In a micro servo's gearbox this compound gear turns freely on a hardened 1.5 mm pin, bought in grades of 0.002 mm, at 9,000 rpm and passes on 11.5 mN·m at stall. Heights run from its wheel's underside: a 9-tooth pinion (module 0.2, 20 degrees, shift +0.45), 4.9 mm from the pin, drives it between 0 and 0.9 mm, and it drives a 43-tooth wheel (same module and angle, shift −0.45), 5.5 mm away on the same side, between 3.05 and 3.85 mm. The pin stands in a fixed boss, 2.8 mm across, with a thrust shim on it whose top is at 1.95 mm; another shim lies above at 3.95 mm, under a further gear that turns on the same pin with the same bore, and the wheel turns in an 8.6 mm well. Yearly need is 10,000, greased for life; our smallest hob is module 0.3.

The centre distances fix 40 teeth on the wheel and 12 on the pinion. Both are module 0.2, too fine for our hobs, so wheel and pinion are metal injection moulded as one piece in 16MnCr5. The bore is then sized and the teeth case-hardened.

The pin's boss rises into the gear, so the wheel is cupped over it. The cup is 1.95 mm deep and 3.2 mm wide at its narrow end, with 0.1 mm of draft on the radius inside and out. That leaves 0.2 mm or more round the boss and a 0.6 mm wall. The cup's roof rests on the shim.

The cup ends at 2.65 mm, which is 0.4 below the driven wheel. Above it the pinion's teeth run on to 3.91, past the whole face of that wheel, and leave 0.04 mm under the upper shim.

The bore is 1.51 mm, for 0.01 of play, and 0.3 mm of steel remains between it and the pinion's roots. Hardening can shift the sized bore by some microns, so the hardened gears are sorted by bore. This gear and the one above it are taken from the same class, and their common pin is of the grade that keeps the 0.01.

CAD program (CadQuery, mm):

```python
"""First gear."""

from math import acos, asin, cos, degrees, hypot, pi, radians, sin, sqrt, tan
import cadquery as cq

CHAMFER = 0.15
LEAD_ANGLE = 30  # flank of the cones that lead one part into another


class Teeth:
    """Involute teeth; the first one points along +x. Addendum and root fillet are in modules."""

    def __init__(self, module, count, shift, pressure_angle, backlash=0, addendum=0.9, root_fillet=0.35):
        self.module = module
        self.count = count
        self.shift = shift
        self.pressure_angle = pressure_angle
        self.backlash = backlash
        self.addendum = addendum
        self.root_fillet = root_fillet

    @property
    def pitch_r(self):
        return self.module * self.count / 2

    @property
    def base_r(self):
        return self.pitch_r * cos(radians(self.pressure_angle))

    @property
    def tip_r(self):
        return self.pitch_r + self.module * (self.addendum + self.shift)

    @property
    def root_r(self):
        return self.tip_r - self.module * (2 * self.addendum + 0.25)


def pair(module, pinion_count, wheel_count, shift, pressure_angle, backlash):
    """A pinion that is shifted outward, and its wheel, whose teeth give up the backlash."""
    return Teeth(module, pinion_count, shift, pressure_angle), Teeth(module, wheel_count, -shift, pressure_angle, backlash)


FAST = (0.45, 20)
BACKLASH, MOTOR_BACKLASH = 0.02, 0.05  # the second takes up the motor's place in its seat
MOTOR_PINION, WHEEL_1 = pair(0.2, 9, 40, *FAST, MOTOR_BACKLASH)
PINION_1, WHEEL_2 = pair(0.2, 12, 43, *FAST, BACKLASH)
FACE_1 = 0.9
FACE_2 = 0.8
RUNNING = 0.01
MIDDLE_PIN_D = 1.5
MIDDLE_BORE = MIDDLE_PIN_D + RUNNING
SHIM_T = 0.1
END_PLAY, FACE_GAP = 0.08, 0.2  # of each gear along its axis; between faces that pass each other
WELL_Z = 15
PIN_FOOT_Z = 17
HOOD_Z = 18.1
GEAR_1_Z, GEAR_2_Z = WELL_Z + 0.15, HOOD_Z + SHIM_T
GEAR_3_Z = GEAR_2_Z + FACE_2 + FACE_GAP
GEAR_1_L = GEAR_3_Z - SHIM_T - END_PLAY / 2 - GEAR_1_Z
CUP_BORE = 3.2
CUP_D = 4.4
CUP_DEPTH, CUP_H = PIN_FOOT_Z + SHIM_T - GEAR_1_Z, GEAR_2_Z - 2 * FACE_GAP - GEAR_1_Z
WEB_DRAFT = 0.1


def polar(r, angle):
    return r * cos(radians(angle)), r * sin(radians(angle))


def half_tooth(teeth, r):
    """Half the angle that a tooth takes up at radius r; inside the base circle the flank is radial."""
    phi, psi = radians(teeth.pressure_angle), acos(min(teeth.base_r / r, 1))
    thickness = teeth.module * (pi / 2 + 2 * teeth.shift * tan(phi)) - teeth.backlash
    return degrees(thickness / (2 * teeth.pitch_r) + tan(phi) - phi - tan(psi) + psi)


def root(teeth):
    """The radius at which the root fillet leaves the flank, and the half angle at which it meets the root circle."""
    r = teeth.root_fillet * teeth.module
    centre = teeth.root_r + r
    if centre < hypot(teeth.base_r, r):
        return sqrt(centre ** 2 - r ** 2), half_tooth(teeth, teeth.base_r) + degrees(asin(r / centre))
    return hypot(teeth.base_r, sqrt(centre ** 2 - teeth.base_r ** 2) - r), half_tooth(teeth, centre) + degrees(r / teeth.base_r)


def flank(teeth, steps=5):
    """Radius and half angle of a tooth, from where its involute begins to its tip."""
    first = max(teeth.base_r, root(teeth)[0])
    return [(r, half_tooth(teeth, r)) for r in (first + (teeth.tip_r - first) * (i / steps) ** 1.5 for i in range(steps + 1))]


def toothed(teeth):
    """The outline of a spur gear."""
    side, step, (fillet_top, foot) = flank(teeth), 360 / teeth.count, root(teeth)
    (first, base), (_, tip) = side[0], side[-1]
    fillet = teeth.root_fillet * teeth.module
    outline = cq.Workplane("XY").moveTo(*polar(teeth.root_r, -foot))
    for at in (k * step for k in range(teeth.count)):
        outline = outline.radiusArc(polar(fillet_top, at - base), fillet)
        if first > fillet_top:
            outline = outline.lineTo(*polar(first, at - base))
        outline = (
            outline
            .spline([polar(r, at - half) for r, half in side[1:]], includeCurrent=True)
            .threePointArc(polar(teeth.tip_r, at), polar(teeth.tip_r, at + tip))
            .spline([polar(r, at + half) for r, half in side[-2::-1]], includeCurrent=True)
        )
        if first > fillet_top:
            outline = outline.lineTo(*polar(fillet_top, at + base))
        outline = (
            outline
            .radiusArc(polar(teeth.root_r, at + foot), fillet)
            .threePointArc(polar(teeth.root_r, at + step / 2), polar(teeth.root_r, at + step - foot))
        )
    return outline.close()


cup = (
    cq.Workplane("XZ")
    .polyline([(0, 0), (CUP_D / 2 + WEB_DRAFT, 0), (CUP_D / 2, CUP_H), (0, CUP_H)])
    .close()
    .revolve(360, (0, 0), (0, 1))
)

# the room inside the cup, and the bore with a lead-in at its mouth
room = (
    cq.Workplane("XZ")
    .polyline([
        (0, 0),
        (CUP_BORE / 2 + WEB_DRAFT, 0),
        (CUP_BORE / 2, CUP_DEPTH),
        (MIDDLE_BORE / 2 + CHAMFER * tan(radians(LEAD_ANGLE)), CUP_DEPTH),
        (MIDDLE_BORE / 2, CUP_DEPTH + CHAMFER),
        (MIDDLE_BORE / 2, GEAR_1_L),
        (0, GEAR_1_L),
    ])
    .close()
    .revolve(360, (0, 0), (0, 1))
)

result = (
    toothed(WHEEL_1).extrude(FACE_1)
    .union(cup)
    .union(toothed(PINION_1).extrude(GEAR_1_L))
    .cut(room)
)
```
